The landing gear's cross tubes hang under a drone's flat belly in four clamps. Yours is the upper half of a clamp, between tube and belly.

The datum is the tube's axis, which is horizontal and lies 52 below the belly. The tube is 80 across, in a rubber liner 3 thick. From below comes a cap that meets your part at the height of the axis. Four M8 bolts pass upward through cap and saddle into threads in the beam behind the belly skin. They stand 59 to either side of the axis, and ±14 along it from the clamp's middle. The beam is 50 wide along the tube. Above the tube it is open: from 22 on one side of the axis to 49 on the other it has only two cheeks, 3.5 thick, at its edges.

In a hard landing the leg pushes the tube up with 8 kN, square to its axis and 20 degrees off the vertical. Mud and water are normal. The yearly need is 120.

The landing load presses the tube up into the belly, only 20 degrees off the vertical, so this is a block in compression at its ends, and a short bridge under the beam's opening. It is milled from 6061 and powder coated against mud and water.

It is 52 high, from the tube's axis to the belly, and 138 wide, which leaves 10 outside the bolts' centres. Along the tube it measures 44, so it stays under the 50 mm beam. The half bore is 86, for the tube and its liner. Over the crown 52 - 43 = 9 mm of metal remains. It bridges the opening of 22 + 49 = 71 mm. With 8 kN spread over that span the moment is 8,000 x 71 / 8 = 71,000 N mm; on a section of 44 x 9² / 6 = 594 mm³ that is 120 MPa, half the 240 MPa at which 6061-T6 yields. Spread over 80 x 44 mm, 8 kN puts 2.3 MPa on the rubber.

The four 9 mm holes run the full height. At the parting face 11.5 mm of metal stands between them and the bore. The bolts clamp saddle and cap as one stack against the beam.

The part in CadQuery (millimetres):

```python
"""Gear saddle."""

import cadquery as cq

BELLY_Z = 910
BEAM_SCREW_Y = 14
CROSS_Z = 858
CLAMP_BORE = 86
CLAMP_W = 44
CLAMP_BOLT_X = 59
CLAMP_HALF = 69
CLEAR = {3: 3.4, 4: 4.5, 5: 5.5, 6: 6.6, 8: 9, 10: 11, 12: 13}

SADDLE_H = BELLY_Z - CROSS_Z


def make_gear_saddle():
    """The tube's axis is z here, and y is up."""
    tube = cq.Workplane("XY").circle(CLAMP_BORE / 2).extrude(CLAMP_W / 2, both=True)
    return (
        cq.Workplane("XY")
        .box(2 * CLAMP_HALF, SADDLE_H, CLAMP_W, centered=(True, False, True))
        .cut(tube)
        .faces(">Y")
        .workplane(origin=(0, SADDLE_H, 0))
        .rect(2 * CLAMP_BOLT_X, 2 * BEAM_SCREW_Y, forConstruction=True)
        .vertices()
        .hole(CLEAR[8], SADDLE_H)
    )


result = make_gear_saddle()
```
